A toy's drive axle lies under a horizontal crown gear and takes its power from it. The datum is the point where the crown's vertical axis crosses the axle.

- Crown: 24 teeth, module 0.5, 20 degrees, facing down, between 5.9 and 7.2 mm from its axis. Their root plane is 4.63 mm above the axle.
- The crown's hub, 5 mm across, comes down to 3.5 mm above the axle.
- A drive wheel begins 7.7 mm out on the same side.
- Axle: steel, 2 mm, knurled where the pinion sits.
- The axle turns 1.5 times as fast as the crown, at 228 rpm.
- Worst torque: 35 mN·m, with wheels and housing held and the motor stalled.
- Yearly quantity 100,000.

The speed ratio against 24 teeth gives 16. At the worst torque the tooth force is 35/4 = 8.8 N. Taken on the crown's 1.3 mm face by a single tooth (form factor 0.3), that is about 45 MPa. Acetal stands this for the moments that a child holds the wheels, and it runs quietly against the crown.

The teeth run from 4.4 to 7.3 mm out, so they cover the crown's whole face when the axle is centred, and stop 0.4 mm short of the wheel. Their tips, at a radius of 4.48 mm, clear the crown's roots by 0.15 mm.

A toothed length of 2.9 mm alone would give a short press fit. A plain hub, 4.4 mm across, therefore adds 2 mm inward. It needs no teeth, as the crown's begin 5.9 mm out. The bore is 1.94 mm, pressed on the knurl. All the teeth are formed in one half of the mould, so no parting line crosses them.

The model, in build123d:

```python
"""Axle pinion. Z runs out along the axle toward the wheel; Z = 0, where the teeth begin, lies 4.4 mm from the datum."""

import math
from functools import cache
from build123d import *

PIN_DRAFT = 0.5
TIGHT = 0.06  # press fits, on the diameter
SHAFT_D = 2
MODULE = 0.5
PRESSURE = 20
BACKLASH = 0.12
AXLE_T = 16
HUB_D = 4.4
AXLE_GEAR_L = 2.9


def slope(angle):
    return math.tan(math.radians(angle))


def polar(r, angle):
    return r * math.cos(math.radians(angle)), r * math.sin(math.radians(angle))


def post(at, z0, z1, d, draft=PIN_DRAFT):
    """A boss or core pin along Z: d across at z0, narrowing toward z1 by the draft."""
    plane, length = Plane((*at[:2], z0), x_dir=(1, 0, 0), z_dir=(0, 0, z1 - z0)), abs(z1 - z0)
    return Solid.make_cone(d / 2, d / 2 - length * slope(draft), length, plane) if draft else Solid.make_cylinder(d / 2, length, plane)


def turned(points, axis=Axis.Z):
    """A solid of revolution through (radius, distance along the axis)."""
    plane = Plane(axis.position, z_dir=axis.direction)
    profile = Face(Wire.make_polygon([plane.from_local_coords((r, 0, h)) for r, h in points]))
    return Solid.revolve(profile, 360, axis)


def involute(angle):
    return math.tan(angle) - angle


def half_tooth(teeth, shift, r):
    """Half the angle that a tooth takes at radius r."""
    pitch, pressure = MODULE * teeth / 2, math.radians(PRESSURE)
    base = pitch * math.cos(pressure)
    thick = MODULE * (math.pi / 2 + 2 * shift * math.tan(pressure)) - BACKLASH / 2
    return thick / (2 * pitch) + involute(pressure) - involute(math.acos(min(base / r, 1)))


@cache
def spur(teeth, shift):
    """An involute outline with a tooth on +X."""
    pitch = MODULE * teeth / 2
    tip, root = pitch + MODULE * (0.95 + shift), pitch - MODULE * (1.25 - shift)
    start = max(pitch * math.cos(math.radians(PRESSURE)), root + 0.15)
    flank = [(r, math.degrees(half_tooth(teeth, shift, r))) for r in (start, (start + tip) / 2, tip)]
    foot = flank[0][1] + math.degrees(0.06 / root)
    with BuildSketch() as outline:
        with BuildLine():
            for k in range(teeth):
                a, step = 360 * k / teeth, 360 / teeth
                for s in (-1, 1):
                    Line(polar(root, a + s * foot), polar(start, a + s * flank[0][1]))
                    ThreePointArc(*[polar(r, a + s * h) for r, h in flank])
                Line(polar(tip, a - flank[2][1]), polar(tip, a + flank[2][1]))
                Line(polar(root, a + foot), polar(root, a + step - foot))
        make_face()
    return outline.sketch


def bore(z0, z1, d):
    """A shaft hole with a lead-in at each end."""
    return turned([(0, z0), (d / 2 + 0.25, z0), (d / 2, z0 + 0.3), (d / 2, z1 - 0.3), (d / 2 + 0.25, z1), (0, z1)])


AXLE_HUB = 2

with BuildPart() as pinion:
    extrude(spur(AXLE_T, 0), AXLE_GEAR_L)
    add(post((0, 0), 0, -AXLE_HUB, HUB_D, 0))
    add(bore(-AXLE_HUB, AXLE_GEAR_L, SHAFT_D - TIGHT), mode=Mode.SUBTRACT)

result = pinion.part
```
